Inside a plating unit, mains leads run from the inlet to a power supply, close to a low-voltage harness. An earthed wall must part the two.

Datum: top of the steel floor plate, at the middle of the tower's back; x across, y forward, z up, in mm.

- The inlet and its leads fill x 85 to 135, up to y 80.
- The wall starts beside a steel frame whose side lies at x 70; the front edge of that side slopes back from y 96 at z 9 to y 83 at z 83. The wall ends near the housing's rear wall, which runs at 28° to x and passes (145, 33) at z 83, but (145, 32) at the floor.
- The housing's ceiling is at z 85 from x 95 on; nearer the frame the housing rises as a tower, open far above that. The housing is lowered over the wall, and brings the inlet and its leads down with it.
- Two M4 screws come up through the floor at (84, 83) and (124, 83), and also earth the part.
- A harness clip is held by an M4 screw on the front, at x 120, z 50.
- The supply's warm air must pass, through about 1000 mm². Vents must be narrower than a 2.4 mm lead; up to 5 mm may stay open along the floor, where leads are clipped.
- 150 a year.

An earthed wall with a few bends suits 1.5 mm galvanised steel, laser cut and folded. In plan it is an L, with a short flange at the frame. The front wall stands at y 92, ahead of the inlet's leads, and runs from x 71.5 to 145. There it turns back to y 34, short of the housing's rear wall by 1.1 mm at the top and 1.8 mm at the foot. Its top at z 83 leaves 2 mm under the ceiling.

A 16 mm foot turns in under the front wall and takes both floor screws. It stops at x 138, before the corner, so that the two bends do not meet. The end wall therefore starts 4.5 mm above the floor, within the 5 mm allowed.

Thirteen slots of 38 × 2 mm in the end wall give 977 mm² of vent, and a 2.4 mm lead cannot enter them. The sheet is too thin to tap, so all three M4 points are 5.4 mm holes for clinch nuts.

A loose 2.4 mm lead must not get past either end of the wall. Above z 52 the frame's side slopes too far back from the front wall, and a plain edge there would leave 7 mm at the top. The front wall therefore has a 12 mm flange at x 71.5, turned back along the frame's side from z 45 to the top. It stands 1.5 mm off that side and still overlaps it by 3 mm at the top; a 1.5 mm slit under the flange keeps the sheet from tearing at the bend. At the housing, an end wall that stopped at y 35 would leave up to 2.7 mm below z 36, so it runs on to y 34. Both gaps are under 2 mm.

A loose lead can still get over the wall's top beside the frame. The top stays open from x 71.5 to 93, under the tower; a lid there would be in the way of the inlet's leads as they come down with the housing. The inlet's three leads must therefore be tied together within 15 mm of each end, so that one that comes loose stays with the others behind the wall.

The part in CadQuery (millimetres):

```python
"""Mains guard. An earthed wall from the frame round the inlet to the housing's rear wall. x and y are the brief's; z 0 lies 35 below the top of the floor plate."""

import cadquery as cq

CLINCH_HOLE = {4: 5.4, 5: 6.4}
BODY_Z = 32
FLOOR_T = 3
GUARD_T, GUARD_BEND, GUARD_X, GUARD_Y, GUARD_TOP = 1.5, 1.5, (71.5, 145), (34, 92), 118  # shuts the mains leads off from the low-voltage harness; x and y from the middle of the tower's back
GUARD_FOOT, GUARD_FOOT_END, GUARD_SCREW_X, GUARD_SCREW_Y = 16, 138, (84, 124), 83
GUARD_FLANGE, GUARD_FLANGE_Z, GUARD_RELIEF = 12, 80, 3.5  # laps the frame's side where that slopes back; the relief reaches just past the bend
GUARD_VENT, GUARD_VENT_AT, GUARD_VENTS, GUARD_VENT_PITCH = (38, 2), (61, 79), 13, 5  # narrower than a mains lead; the floor under those leads is closed
HARNESS_CLIP_D, HARNESS_CLIP_X, HARNESS_Z = 10, 120, 72
PCLIP_SCREW = 8
FLOOR_TOP = BODY_Z + FLOOR_T
GUARD_SCREWS = [(x, GUARD_SCREW_Y) for x in GUARD_SCREW_X]
HARNESS_CLIP_SCREW = (HARNESS_CLIP_X, HARNESS_Z + HARNESS_CLIP_D / 2 + PCLIP_SCREW)  # x and z

GUARD_Z = FLOOR_TOP + GUARD_BEND + 2 * GUARD_T

t, r, (x0, x1), (y0, y1) = GUARD_T, GUARD_BEND, GUARD_X, GUARD_Y
wall = (
    cq.Workplane("XY", origin=(0, 0, GUARD_Z))
    .moveTo(x0, y1)
    .lineTo(x0, y1 - t)
    .lineTo(x1 - t - r, y1 - t)
    .tangentArcPoint((r, -r))
    .lineTo(x1 - t, y0)
    .lineTo(x1, y0)
    .lineTo(x1, y1 - r - t)
    .tangentArcPoint((-r - t, r + t))
    .close()
    .extrude(GUARD_TOP - GUARD_Z)
)
# room for the flange's bend, and the slit under it
relief = cq.Workplane("XY", origin=(x0, y1, GUARD_FLANGE_Z - t)).box(
    2 * GUARD_RELIEF, 4 * t, GUARD_TOP, centered=(True, True, False)
)
flange = (
    cq.Workplane("XY", origin=(0, 0, GUARD_FLANGE_Z))
    .moveTo(x0, y1 - GUARD_FLANGE)
    .lineTo(x0 + t, y1 - GUARD_FLANGE)
    .lineTo(x0 + t, y1 - t - r)
    .tangentArcPoint((r, r))
    .lineTo(x0 + 2 * GUARD_RELIEF, y1 - t)
    .lineTo(x0 + 2 * GUARD_RELIEF, y1)
    .lineTo(x0 + r + t, y1)
    .tangentArcPoint((-r - t, -r - t))
    .close()
    .extrude(GUARD_TOP - GUARD_FLANGE_Z)
)
foot = (
    cq.Workplane("YZ", origin=(x0, 0, 0))
    .moveTo(y1, GUARD_Z)
    .lineTo(y1 - t, GUARD_Z)
    .lineTo(y1 - t, FLOOR_TOP + t + r)
    .tangentArcPoint((-r, -r))
    .lineTo(y1 - GUARD_FOOT, FLOOR_TOP + t)
    .lineTo(y1 - GUARD_FOOT, FLOOR_TOP)
    .lineTo(y1 - r - t, FLOOR_TOP)
    .tangentArcPoint((r + t, r + t))
    .close()
    .extrude(GUARD_FOOT_END - x0)
)
foot_holes = (
    cq.Workplane("XY", origin=(0, 0, FLOOR_TOP))
    .pushPoints(GUARD_SCREWS)
    .circle(CLINCH_HOLE[4] / 2)
    .extrude(t)
)
clip_hole = (
    cq.Workplane("XZ", origin=(0, y1, 0))
    .moveTo(*HARNESS_CLIP_SCREW)
    .circle(CLINCH_HOLE[4] / 2)
    .extrude(t)
)
# the supply's warm air leaves by these slots
vents = (
    cq.Workplane("YZ", origin=(x1, 0, 0))
    .center(*GUARD_VENT_AT)
    .rarray(1, GUARD_VENT_PITCH, 1, GUARD_VENTS)
    .slot2D(*GUARD_VENT)
    .extrude(-t)
)

result = wall.cut(relief).union(flange).union(foot).cut(foot_holes).cut(clip_hole).cut(vents)
```
